- A laser head has a protective glass that catches spatter. This part carries the glass in and out, so that an operator can change it without opening the optics.
- Glass: 30 mm across, 4 mm thick. A face seal, nominally 30 mm outside with a rim of 30.18 mm, and 4 mm thick as fitted, lies on each side of it.
- Slot in the head: 36 mm wide, 12 mm high, 54 mm deep, with rear corners of radius 4 mm. The seals press on its roof and floor.
- Beam axis: 32 mm behind the slot's mouth, in the middle of its width.
- A cover plate lies on the head's face, over the mouth. Two M3 screws through it, 26 mm apart and 6.5 mm below the slot's roof, hold this part.
- Gas at 0.5 bar lies below the glass.
- 100 a year.

Glass and two seals add up to 12 mm, exactly the height of the slot. The seals therefore have to bear on the slot itself, and the drawer must not come between. Its bore of 30.1 mm goes right through and only keeps the stack centred and together: the seals' rims are 0.08 mm larger and grip it, so that the glass does not drop out when the drawer is pulled. Gas pressure on the glass passes to the roof through the upper seal and does not load the drawer.

The body is milled from 6061-T6 bar, 35.8 mm wide and 11.8 mm high, which leaves 0.1 mm on every side to slide. Beside the bore 2.85 mm of wall remains.

It is 50 mm long. The rear end stops 4 mm short of the slot's end, just where the rounded corners begin, so its own corners can stay square.

The front end is flush with the mouth and has two M3 threads, 6 mm deep. The cover plate thus sets the glass on the beam and serves as the handle. A small chamfer leads glass and seals in from above.

The model, in build123d:

```python
"""Window drawer. z runs up the beam axis; the slot's roof lies at z = -174, and its mouth at y = -32."""

import math
from collections import namedtuple
from build123d import *

LEAD = 0.5  # lead-in chamfer
RAMP, RAMP_L = 1.8, 2.5  # 20 degree lead-in of a bore that an O-ring enters: on its diameter, and its length
PITCH = {3: 0.5, 4: 0.7, 5: 0.8, 6: 1, 8: 1.25, 10: 1.5, 12: 1.75, 16: 2}
TAP_DRILL = {3: 2.5, 4: 3.3, 5: 4.2, 6: 5, 8: 6.8, 10: 8.5, 12: 10.2, 16: 14}
WAYS = {"+X": (1, 0, 0), "-X": (-1, 0, 0), "+Y": (0, 1, 0), "-Y": (0, -1, 0), "+Z": (0, 0, 1), "-Z": (0, 0, -1)}


def spot(way, x=0, y=0, z=0, across=None):
    """A work plane at a point, looking out along way."""
    return Plane((x, y, z), WAYS[across or ("+Y" if "X" in way else "+X")], WAYS[way])


def beside(on, u, v, w=0):
    return Plane(on.from_local_coords((u, v, w)), on.x_dir, on.z_dir)


def behind(on, w=0):
    """The plane w along on's normal, looking the other way."""
    return Plane(on.from_local_coords((0, 0, w)), on.x_dir, -on.z_dir)


def polar(r, angle):
    return r * math.cos(math.radians(angle)), r * math.sin(math.radians(angle))


def grid(on, w, h=0):
    """The corners of a rectangle, or the ends of a line."""
    corners = [(-w / 2, -h / 2), (w / 2, -h / 2), (w / 2, h / 2), (-w / 2, h / 2)]
    return [beside(on, *c) for c in dict.fromkeys(corners)]


def seen(frame, spots):
    """Places of a sub-assembly in the frame that carries it."""
    return [Plane(frame * s.location) for s in spots]


def outline(points, r=0, on=Plane.XY):
    """A polygon with its corners rounded."""
    face = Face(Wire.make_polygon([(*p, 0) for p in points]))
    return on * (face.fillet_2d(r, face.vertices()) if r else face)


def rect(u0, u1, v0, v1):
    return [(u0, v0), (u1, v0), (u1, v1), (u0, v1)]


def hull(circles, on=Plane.XY):
    """The band round circles (u, v, r) that are listed anticlockwise; one of negative radius presses on it from outside."""
    if len(circles) == 1:
        return beside(on, *circles[0][:2]) * Face(Wire.make_circle(circles[0][2]))
    pairs = list(zip(circles, circles[1:] + circles[:1]))
    normals = [math.atan2(b[1] - a[1], b[0] - a[0]) - math.acos((a[2] - b[2]) / math.dist(a[:2], b[:2])) for a, b in pairs]
    at = lambda c, t: (c[0] + c[2] * math.cos(t), c[1] + c[2] * math.sin(t))
    edges = []
    for (a, b), t, following in zip(pairs, normals, normals[1:] + normals[:1]):
        middle = t + (following - t) % math.tau / 2 - math.pi * (b[2] < 0)
        edges += [Edge.make_line(at(a, t), at(b, t)), Edge.make_three_point_arc(at(b, t), at(b, middle), at(b, following))]
    return on * Face(Wire(edges))


def block(x0, x1, y0, y1, z0, z1):
    return Solid.make_box(x1 - x0, y1 - y0, z1 - z0, Plane((x0, y0, z0)))


def rod(d, w0, w1, on=Plane.XY):
    return Solid.make_cylinder(d / 2, w1 - w0, on.offset(w0))


def prism(face, way):
    return Solid.extrude(face, way)


def half_section(points):
    """The section of a round piece, from points (diameter, z) or (diameter, z, fillet radius)."""
    face = Face(Wire.make_polygon([(d / 2, 0, z) for d, z, *_ in dict.fromkeys(points)]))
    for d, z, r in (p for p in points if len(p) == 3):
        face = face.fillet_2d(r, [face.vertices().sort_by_distance((d / 2, 0, z))[0]])
    return face


def barrel(points, on=Plane.XY):
    """A solid of revolution about on's normal through (diameter, height); its ends are closed."""
    return on * Solid.revolve(half_section([(0, points[0][1]), *points, (0, points[-1][1])]), 360, Axis.Z)


def hexagon(flats, on=Plane.XY):
    return outline([polar(flats / math.sqrt(3), 60 * k) for k in range(6)], 0, on)


Cut = namedtuple("Cut", "kind name spots d depth above hollow pitch", defaults=(0, 0, 0))


def seat(name, on, d, depth, hollow=0, above=0):
    """A finished bore with a lead-in; hollow is what is already open."""
    return Cut("seat", name, [on], d, depth, above, hollow)


def taps(name, spots, d, depth, through=False, pitch=0, above=0):
    return Cut("through tap" if through else "tap", name, spots, d, depth, above, 0, pitch or PITCH[d])


def tap_drill(cut):
    return TAP_DRILL[cut.d] if PITCH.get(cut.d) == cut.pitch else cut.d - cut.pitch


def anticlockwise(points):
    area = sum(a[0] * b[1] - a[1] * b[0] for a, b in zip(points, points[1:] + points[:1]))
    return points[::-1] if area < -1e-6 else points


def corners_of(cut):
    """A pocket's corners in its own plane."""
    return anticlockwise([tuple(cut.spots[0].to_local_coords(s.origin))[:2] for s in cut.spots])


def cutters(cut):
    """What a feature takes away."""
    on, d, depth, above = cut.spots[0], cut.d, cut.depth, cut.above
    if cut.kind == "pocket":
        return [prism(hull([(*c, d / 2) for c in corners_of(cut)], on.offset(-depth)), on.z_dir * (depth + above))]
    if cut.kind == "keyway":
        return [on * block(0, cut.hollow, -d / 2, d / 2, -depth, 0)]
    if cut.kind == "socket":
        return [prism(hexagon(d, on), on.z_dir * -depth)]
    if cut.kind == "flats":
        return [rod(cut.hollow, -depth, 0, on) - prism(hexagon(d, on), on.z_dir * -depth)]
    if cut.kind in ("seat", "lead-in"):
        shape = [(d, -depth), (d, -LEAD), (d + 2 * LEAD, 0), (d + 2 * LEAD, above)]
    elif cut.kind == "ring seat":
        shape = [(d, -depth), (d, -RAMP_L), (d + RAMP, 0), (d + RAMP, above)]
    elif cut.kind == "notch":
        shape = [(0, -depth - 0.3 * d), (d, -depth), (d, (d - cut.hollow) / 2), (cut.hollow, 0), (cut.hollow, above)]
    elif cut.kind == "ream":
        shape = [(0, -depth - 0.3 * d), (d, -depth), (d, above)]
    elif cut.kind == "tap":
        core, end = tap_drill(cut), -depth - 2 * cut.pitch
        shape = [(0, end - 0.3 * core), (core, end), (core, -depth), (d, -depth), (d, above)]
    else:
        shape = [(d, -depth), (d, above)]
    return [barrel(shape, s) for s in cut.spots]


def machine(cuts):
    """Cuts the features from the piece that is being built."""
    drilled = [c for c in cuts if c.kind in ("hole", "ream", "tap", "through tap", "notch")]
    for batch in ([c for c in cuts if c not in drilled and c.kind != "edge"], drilled):
        if batch:
            add([tool for cut in batch for tool in cutters(cut)], mode=Mode.SUBTRACT)
    for cut in (c for c in cuts if c.kind == "edge"):
        chamfer(faces().sort_by(cut.spots[0].location.z_axis)[-1].outer_wire().edges(), cut.depth)


CASE_H = 244
LENS_D = 30
MODULE_W = 64
FOCUS_H = 52
WINDOW_H = 47
CASE_BOTTOM = spot("-Z", z=-CASE_H / 2)


def square(w, z0, z1):
    return (-w / 2, w / 2, -w / 2, w / 2, z0, z1)


FOCUS_TOP, WINDOW_TOP, CENTRING_TOP = (behind(CASE_BOTTOM, w) for w in (0, FOCUS_H, FOCUS_H + WINDOW_H))
FOCUS = square(MODULE_W, WINDOW_TOP.origin.Z, FOCUS_TOP.origin.Z)
WINDOW = square(MODULE_W, CENTRING_TOP.origin.Z, WINDOW_TOP.origin.Z)
HATCHES = [spot("-Y", 0, -MODULE_W / 2, sum(size[4:]) / 2) for size in (FOCUS, WINDOW)]
HATCH_SCREWS = grid(Plane.XY, 26, 34)


def hatch_taps(hatch, screws):
    return taps("hatch screws", seen(hatch.location, screws), 3, 6)


DRAWER_W = 36
DRAWER_H = 12
DRAWER_PLAY = 0.1
DRAWER = (DRAWER_PLAY - DRAWER_W / 2, DRAWER_W / 2 - DRAWER_PLAY, -MODULE_W / 2, DRAWER_W / 2,
          WINDOW[5] - DRAWER_H + DRAWER_PLAY, WINDOW[5] - DRAWER_PLAY)
DRAWER_CUTS = [seat("window", WINDOW_TOP.offset(-DRAWER_PLAY), LENS_D + 0.1, DRAWER_H), hatch_taps(HATCHES[1], HATCH_SCREWS[2:])]
size = DRAWER
cuts = DRAWER_CUTS

with BuildPart() as piece:
    extrude(outline(rect(*size[:4]), 0, Plane.XY.offset(size[4])), amount=size[5] - size[4])
    machine(cuts)

result = piece.part
```
